In a pallet dispenser, a fork with two arms lifts a stack of ten pallets. Each arm hangs from a vertical rail by a side plate, which is this part. Datum: x toward the rail from the arm's side, z up from the arm's finger beam; mm.

- Arm: tube 150 high, joined for good flat against one face, from z 110 to 260, ending at x 150.
- Finger beam: 10 mm flat bar, under the part at z 0, ending at x -120 and coming from the negative side. It needs at least 100 of support.
- Two rail carriages on the other face, at x 100, z 340 and 640. Each has four M6 screws on a 35 square, put in from the arm's side.
- Load: the overhang of stack and fork gives up to 1.4 kN m in the plate's plane.
- Lifts 320 at 0.1 m/s. People reach in to load pallets.
- 60 a year.

One flat plate can join arm, beam and both carriages, so it is laser cut from 10 mm S235 and welded to the arm.

The carriages stand 300 apart, so the moment becomes 1.4 / 0.3 = 4.7 kN at each. At the lower one the plate is 280 wide. Its modulus of 10 x 280² / 6 = 131,000 mm³ gives about 11 MPa. Stiffness matters more here, as any lean grows along the arm.

The foot runs from x -250 to 170. Behind its rounded corner it lies on the finger beam for 120, and it backs the arm's whole height. Above z 260 the front edge slopes in to x -110, since nothing is held there. The plate ends at z 710, 70 above the upper carriage's middle.

The eight screw holes are 6.6 clearance holes, because the carriages hold the threads. Corners are rounded to 10 and the cut edges are broken by hand, as people reach past them.

CAD program (build123d, mm):

```python
"""Fork cheek, drawn lying flat: the brief's z is y here, and the thickness rises along z."""

from types import SimpleNamespace as Sizes
from build123d import *

UP = (0, 0, 1)


def grid(xs, ys):
    return [(x, y) for x in xs for y in ys]


def pair(apart, middle=0):
    return (middle - apart / 2, middle + apart / 2)


def square(apart, x=0, y=0):
    return grid(pair(apart, x), pair(apart, y))


def around(centres, spots):
    return [(x + u, y + v) for x, y in centres for u, v in spots]


CLEAR = {4: 4.5, 5: 5.5, 6: 6.6, 8: 9, 10: 11, 12: 13.5, 16: 17.5, 20: 22}  # ISO 273 clearance holes
EDGE_BREAK = 0.3  # on the cut edges that a hand meets; what isn't tumbled is dressed by hand before welding and painting
RAIL_25 = Sizes(wide=23, high=22, seat=13, screw=6, top=40, gap=5.5, block_wide=48, block_long=84, holes=35, deep=9)
MAGAZINE = Sizes(y=3900, x=100, inner=805, top=1620, hood=190, leg=1500, stroke=320, out=250, cylinder_x=-40, seat=15, lug=30, nut=13.5)
FORK = Sizes(y=700, z=955, x0=-1600, x1=150, cheek=10, low=770, high=1480, blocks=grid([MAGAZINE.x], (1110, 1410)), hanger_x=-1270, beam=(150, 10), beam_y=805, beam_x=-1320, beam_long=1200)


def plate(thick, outline, *holes, windows=(), corner=0, edge=0):
    """A flat piece on z = 0. Each of holes is (diameter, spots); windows are outlines; edge is the break on outline and windows."""
    with BuildPart() as piece:
        with BuildSketch() as face:
            Polygon(*anticlockwise(outline), align=None)
            if corner:
                fillet(face.vertices(), corner)
            for window in windows:
                Polygon(*anticlockwise(window), align=None, mode=Mode.SUBTRACT)
            for d, spots in holes:
                with Locations(*spots):
                    Circle(d / 2, mode=Mode.SUBTRACT)
        extrude(amount=thick, dir=UP)
        if edge:
            chamfer([rim for side in piece.faces().filter_by(Plane.XY) for rim in side.edges() if not rim.is_closed], edge)
    return piece.part


def anticlockwise(points):
    area = sum(a[0] * b[1] - a[1] * b[0] for a, b in zip(points, points[1:] + points[:1]))
    return points if area > 0 else points[::-1]


edge = EDGE_BREAK

outline = [(-250, 0), (170, 0), (170, FORK.high - FORK.low), (-110, FORK.high - FORK.low), (-110, 340), (-250, 260)]

result = plate(FORK.cheek, outline, (CLEAR[6], around(FORK.blocks, square(RAIL_25.holes, 0, -FORK.low))), corner=10, edge=edge)
```
